In a spring-applied motor brake this part is pushed against a friction lining by springs, and pulled back by a magnet to release it. Angles are about the shaft axis.

- Magnet pole faces: 13 to 24.4 mm and 38.4 to 51 mm in diameter.
- Springs: six, 4 mm wide, at radius 22.3 mm, at 0°, 60° and so on; 157 N in all.
- Stroke: 0.2 mm new, 0.3 mm worn.
- Lining: 31 to 37.6 mm in diameter, with up to 0.95 N·m of friction on this part.
- Guides: three 5 mm round posts at radius 21.7 mm, at 90°, 210° and 330°.
- Two 1 mm wires pass at radius 22 mm, 150°.
- Shaft: 11.8 mm, turning. Housing bore: 52.7 mm.
- Dry lining dust, up to 120 °C; 10,000 a year.

The part is a magnetic circuit first and a pressure plate second. Low-carbon DC01 carries flux well and blanks cleanly.

Lifting 157 N takes about 0.29 mWb through pole faces of some 330 and 620 mm². The flux is densest where it leaves the inner pole: 2π × 12.2 × 2.8 mm = 215 mm², or 1.4 T. So 2.8 mm is thick enough to carry the lifting flux short of saturation.

The outside is 51 mm, matching the outer pole. The 13 mm bore clears the shaft by 0.6 mm.

Three open notches, 5.1 mm wide, slide on the posts and pass them the torque, about 15 N each. They are milled after blanking, because their 0.1 mm of play becomes backlash. They stop at radius 18.85 mm, just outside the lining, so the full friction ring is backed. A fourth notch passes the wires.

Both faces are ground, since the stroke is only 0.2 mm, and the part is zinc plated.

CAD program (FreeCAD, mm):

```python
"""Armature. Three of its notches slide on the spacers, which take the torque."""

import FreeCAD as App
import Part
from FreeCAD import Vector

WIRE_R = 22
WIRE_ANGLE = 150
BRAKE_D = 51
BRAKE_BORE = 13
SPACER_R = 21.7
NOTCH_W = 5.1
NOTCH_RELIEF = 0.3
PLATE_T = 2.8
SPACER_ANGLES = [WIRE_ANGLE + 60 + 120 * k for k in range(3)]
PLATE_NOTCHES = [(WIRE_R, WIRE_ANGLE)]
ARMATURE_NOTCHES = PLATE_NOTCHES + [(SPACER_R - NOTCH_RELIEF, angle) for angle in SPACER_ANGLES]


def notch(r, angle):
    half = NOTCH_W / 2
    start = Vector(r, half, 0)
    end = Vector(r, -half, 0)
    arc = Part.Arc(start, Vector(r - half, 0, 0), end).toShape()
    sides = Part.makePolygon([end, Vector(r + NOTCH_W, -half, 0), Vector(r + NOTCH_W, half, 0), start])
    profile = Part.Face(Part.Wire([arc] + sides.Edges))
    return profile.extrude(Vector(0, 0, PLATE_T)).rotated(Vector(0, 0, 0), Vector(0, 0, 1), angle)


def notched_plate(bore, notches):
    plate = Part.makeCylinder(BRAKE_D / 2, PLATE_T)
    plate = plate.cut(Part.makeCylinder(bore / 2, PLATE_T))
    for r, angle in notches:
        plate = plate.cut(notch(r, angle))
    return plate.removeSplitter()


armature = notched_plate(BRAKE_BORE, ARMATURE_NOTCHES)

result = armature
Part.show(result)
```
